Each front wheel of a delivery robot is steered through a link with a ball joint at either end. This part is the body of that link.

- Ball centres: 185.2 mm apart in the nominal setting.
- The joints have M8 shanks that end 42 mm from the ball centre. The wheel's joint has a left-hand thread, the crank's a right-hand one. Each has a locking nut 4 mm thick.
- The wheel's steering arm is 60 mm long. A mechanic must be able to set its angle to half a degree with both joints bolted in place.
- Load: 4 kN in compression when both wheels strike a kerb.
- Suspension arms pass close by, so keep within 16 mm diameter.
- Road spray. 200 a year.

Opposite threads mean that turning the body moves both joints apart or together. A sixth of a turn shifts 2 x 1.25 / 6, or 0.42 mm, which is 0.4 degrees on a 60 mm arm.

The body must therefore take a spanner anywhere along it, so I start from bright hexagon bar, 12 mm across flats, and leave its sides as they are. It measures 13.9 mm over the corners. Sawn and faced to 133.2 mm, it gives each shank 16 mm of thread, twice the diameter.

A shallow groove in the corners near one end marks the left-hand thread. Over the tapped hole it leaves about 68 mm², so 4 kN gives 59 MPa. The weakest section is at the end faces, where the chamfer leaves a circle of 11 mm round the thread, or about 45 mm²: if the locking nut passes on all of the 4 kN, that gives 89 MPa, still low for steel. Buckling would need over 40 kN. Zinc plating keeps the flats clean for the spanner.

The model, in CadQuery:

```python
"""Tie rod. A hexagon with a right-hand thread at the crank and a left-hand one at the wheel: a sixth of a turn sets 0.4 degrees of toe, with both ends in place."""

import math
import cadquery as cq

FRONT_X = 215
KINGPIN_Y = 205
ARM_L = 60
TIE_DROP = 8
SERVO_X = 335
CRANK_L = 56
CRANK_Y = 20
TIE_L, TIE_FLATS, TIE_IN = math.hypot(SERVO_X - CRANK_L - FRONT_X - ARM_L, KINGPIN_Y - CRANK_Y, TIE_DROP), 12, 26


def cos(degrees):
    return math.cos(math.radians(degrees))


def rod(d, z0, z1):
    return cq.Workplane("XY", origin=(0, 0, z0)).circle(d / 2).extrude(z1 - z0)


def ring(outside, inside, z0, z1):
    return cq.Workplane("XY", origin=(0, 0, z0)).circle(outside / 2).circle(inside / 2).extrude(z1 - z0)


TIE_TAP, TIE_DRILL = 20, 26
TIE_CORNERS = math.ceil(TIE_FLATS / cos(30))
TIE_MARK = (TIE_FLATS + 0.4, (TIE_L - TIE_IN - 14, TIE_L - TIE_IN - 11))  # a groove in the corners marks the left-hand end

tie = (
    cq.Workplane("XY", origin=(0, 0, TIE_IN))
    .polygon(6, TIE_FLATS / cos(30))
    .extrude(TIE_L - 2 * TIE_IN)
    .intersect(rod(TIE_CORNERS, TIE_IN, TIE_L - TIE_IN).faces("|Z").edges().chamfer(1.5))
    .cut(ring(2 * TIE_FLATS, TIE_MARK[0], *TIE_MARK[1]))
)
for end in ("<Z", ">Z"):
    tie = tie.faces(end).workplane(origin=(0, 0, 0)).cboreHole(6.8, 8, TIE_TAP, TIE_DRILL)  # M8

result = tie
```
